Before a motor's stator tooth is wound, a piece on each end of its iron must keep 86 turns of 0.392 mm wire off the edges and between walls, at up to 200 V and 130 °C. Measured from the pack's end face and the motor's axis, the tooth is 5 mm wide, but 3.4 over the last 2.0 mm, with a slot from 19.3 to 24.5 mm out (18.7 to 25.3 in that last part), a film 0.2 thick in it, a 6.4 mm tip and, on one end only, two 1.2 mm pegs 0.25 high, at 21.9 and 26.4; the coil's head rises 2.8 mm over its support at the inner side and 3.8 at the outer. Two 0.6 mm pins stand at 18.7 out and 3 to either side, a circuit board lies 5.2 mm above the iron, the bore for the rotor is 18 in radius and the housing's 26, and 1.44 million are needed a year.

One moulding serves both ends: a shallow pit clears the inner peg where there is one, and the pin holes stay empty where there are no pins. I choose PBT-GF30 in a V0 grade, which flows into thin walls and stays stiff at the coil's heat.

The saddle under the wire is 0.9 mm thick with corners of R0.8, so the first layer isn't bent over a sharp edge. The inner cheek is 3.7 mm high, level with the head there. The outer one is 5.2 and carries the board. A slot 2 mm wide in the inner cheek leads the wire down to the first layer.

A skirt 0.75 mm thick reaches 1.9 into the room beside the narrowed tooth, laps behind the film and lies between the tip and the slot's outer wall, which keeps the piece from shifting more than 0.05 toward the bore or away from it. Its faces toward the iron stand back by 0.05, so it straddles the 3.4 mm tooth with 3.5; at the iron's own size, 3.4 on 3.4, any burr or tight moulding would keep it off. Nothing holds it along the axis until the coil does, for the skirt has no hook; so the winder clamps both pieces to the pack, on their outer cheeks, until the first layer holds them. The outer cheek's back is flat, 0.6 mm off the housing at its middle, or 0.55 with the play taken up outward, so a gate vestige of 0.5 passes; the gate must sit more than 0.25 above the iron, or the vestige meets the outer peg. The pin holes are only 0.005 tight, so that the cheek doesn't split.

CAD program (FreeCAD, mm):

```python
"""Insulator. Sits on an end of the pack at z = 0. Only the rear one gets pins; the pit in the front one takes a peg."""

import math
import FreeCAD as App
import Part
from FreeCAD import Vector

DRAFT = 1  # sides of the wire slot
PIN_DRAFT = 0.6  # sides of the cheeks
SLOTS = 12
TOOTH_W, TIP_W, TIP_Y, SLOT_IN, SLOT_OUT = 5, 7.8, 18.4, 19.3, 24.5
STATOR_PEGS, STATOR_PEG_D, PEG_H = [(0, 21.9), (0, 26.4)], 1.2, 0.25  # half-shears, which lock each sheet into the next
SKIRT_T, SKIRT_H = 0.8, 1.9  # the insulator reaches behind the liner, where the end sheets leave it room
SKIRT_PLAY = 0.05  # between skirt and iron, taken off the skirt's thickness
END_TIP_W, END_TIP_Y, END_SLOT_IN = 6.4, 18.2, 18.7
LINER_T, LINER_GAP = 0.2, 0.05  # polyester film round each side of a coil; its flap's distance from the middle of the slot
SADDLE_T, SADDLE_R, PEG_PLAY = 0.9, 0.8, 0.1
CHEEK_IN_R, INNER_CHEEK_H, CHEEK_H, CHEEK_R, CHEEK_HALF_W = 18.15, 3.7, 5.2, 25.7, 4.5
CHEEK_T = 0.9  # the outer cheek's back is flat, so that a gate's vestige of 0.5 passes the housing
WIRE_SLOT = 2  # leads the wire from its pin down to the first layer
TERMINAL_X = 3
TERMINAL_Y = 18.7
TERMINAL_D = 0.6
TERMINAL_FIT = 0.005  # light, so that the cheek doesn't split; barbs hold the pin until the resin does


def lean(height, degrees):
    """How far a drafted face moves over that height."""
    return abs(height) * math.tan(math.radians(degrees))


def polygon(points, z=0):
    """A closed wire through the points, at that height."""
    corners = [Vector(x, y, z) for x, y in points]
    return Part.makePolygon(corners + corners[:1])


def tapered(outline, height, degrees):
    """The outline drawn up from z = 0, with its sides leaning in by the draft; outline(inset) gives its corners."""
    return Part.makeLoft([polygon(outline(0)), polygon(outline(lean(height, degrees)), height)], True, True)


HALF_PITCH = 180 / SLOTS


def slot_half_width(y, gap=LINER_GAP + LINER_T):
    """From the tooth's middle to a line that stands so far off the slot's middle; without a gap named, to the coil's edge."""
    return lean(y, HALF_PITCH) - gap / math.cos(math.radians(HALF_PITCH))


COIL_IN = SLOT_IN + LINER_T
COIL_SIDE = TOOTH_W / 2 + LINER_T
SLOT_EDGE = [(CHEEK_HALF_W, SLOT_OUT), (TOOTH_W / 2, SLOT_OUT), (TOOTH_W / 2, SLOT_IN), (TIP_W / 2, TIP_Y)]
END_SLOT_EDGE = [(CHEEK_HALF_W, SLOT_OUT), (CHEEK_HALF_W, SLOT_OUT + SKIRT_T), (TOOTH_W / 2 - SKIRT_T, SLOT_OUT + SKIRT_T),
                 (TOOTH_W / 2 - SKIRT_T, END_SLOT_IN), (END_TIP_W / 2, END_TIP_Y)]
TERMINALS = [(side * TERMINAL_X, TERMINAL_Y) for side in (1, -1)]  # a coil's start and finish


def inner_outline(inset):
    ends = ((1, CHEEK_IN_R - 1), (1, COIL_IN - inset), (-1, COIL_IN - inset), (-1, CHEEK_IN_R - 1))
    return [(side * slot_half_width(y, LINER_GAP + LINER_T + inset), y) for side, y in ends]


def outer_outline(inset):
    x = CHEEK_HALF_W - inset
    front, back = SLOT_OUT + inset, SLOT_OUT + CHEEK_T - inset
    return [(x, front), (x, back), (-x, back), (-x, front)]


def cheeks():
    """The inner and the outer wall between which the coil's head lies."""
    bore = Part.makeCone(CHEEK_IN_R, CHEEK_IN_R + lean(INNER_CHEEK_H, PIN_DRAFT), INNER_CHEEK_H)
    inner = tapered(inner_outline, INNER_CHEEK_H, PIN_DRAFT).cut(bore)
    rim = Part.makeCone(CHEEK_R, CHEEK_R - lean(CHEEK_H, PIN_DRAFT), CHEEK_H)
    outer = tapered(outer_outline, CHEEK_H, PIN_DRAFT).common(rim)
    return [inner, outer]


def skirt():
    """Lines both slots between iron and liner, and reaches behind the tooth's tip; its faces toward the iron stand back by the play."""
    ways = ((-1, 0), (-1, -1), (1, -1), (1, 1), (0, 1))  # off the iron, at each corner of its edge
    edge = [(x + SKIRT_PLAY * u, y + SKIRT_PLAY * v) for (x, y), (u, v) in zip(END_SLOT_EDGE, ways)]
    edge += [(slot_half_width(y), y) for y in (END_TIP_Y + SKIRT_PLAY, SLOT_IN)]
    edge += [SLOT_EDGE[2], SLOT_EDGE[1]]
    return [Part.Face(polygon([(side * x, y) for x, y in edge])).extrude(Vector(0, 0, -SKIRT_H)) for side in (1, -1)]


saddle = Part.makeBox(2 * COIL_SIDE, SLOT_OUT + LINER_T - SLOT_IN, SADDLE_T, Vector(-COIL_SIDE, SLOT_IN, 0))
saddle = saddle.makeFillet(SADDLE_R, [e for e in saddle.Edges
                                      if abs(e.CenterOfMass.x) > COIL_SIDE - 0.01 and e.CenterOfMass.z > SADDLE_T - 0.01])
insulator = saddle.multiFuse(cheeks() + skirt()).removeSplitter()

slot_top = WIRE_SLOT / 2
slot_floor = slot_top - lean(INNER_CHEEK_H - SADDLE_T, DRAFT)
slot_start = TERMINAL_Y - WIRE_SLOT
slot = Part.Face(Part.makePolygon([
    Vector(-slot_top, slot_start, INNER_CHEEK_H),
    Vector(-slot_floor, slot_start, SADDLE_T),
    Vector(slot_floor, slot_start, SADDLE_T),
    Vector(slot_top, slot_start, INNER_CHEEK_H),
    Vector(-slot_top, slot_start, INNER_CHEEK_H),
])).extrude(Vector(0, 2 * WIRE_SLOT, 0))
insulator = insulator.cut(slot)

for x, y in STATOR_PEGS[:1]:
    insulator = insulator.cut(Part.makeCylinder(STATOR_PEG_D / 2 + PEG_PLAY, PEG_H + PEG_PLAY / 2, Vector(x, y, 0)))
for x, y in TERMINALS:
    insulator = insulator.cut(Part.makeCylinder((TERMINAL_D - TERMINAL_FIT) / 2, INNER_CHEEK_H - SADDLE_T, Vector(x, y, SADDLE_T)))

result = insulator.removeSplitter()
Part.show(result)
```
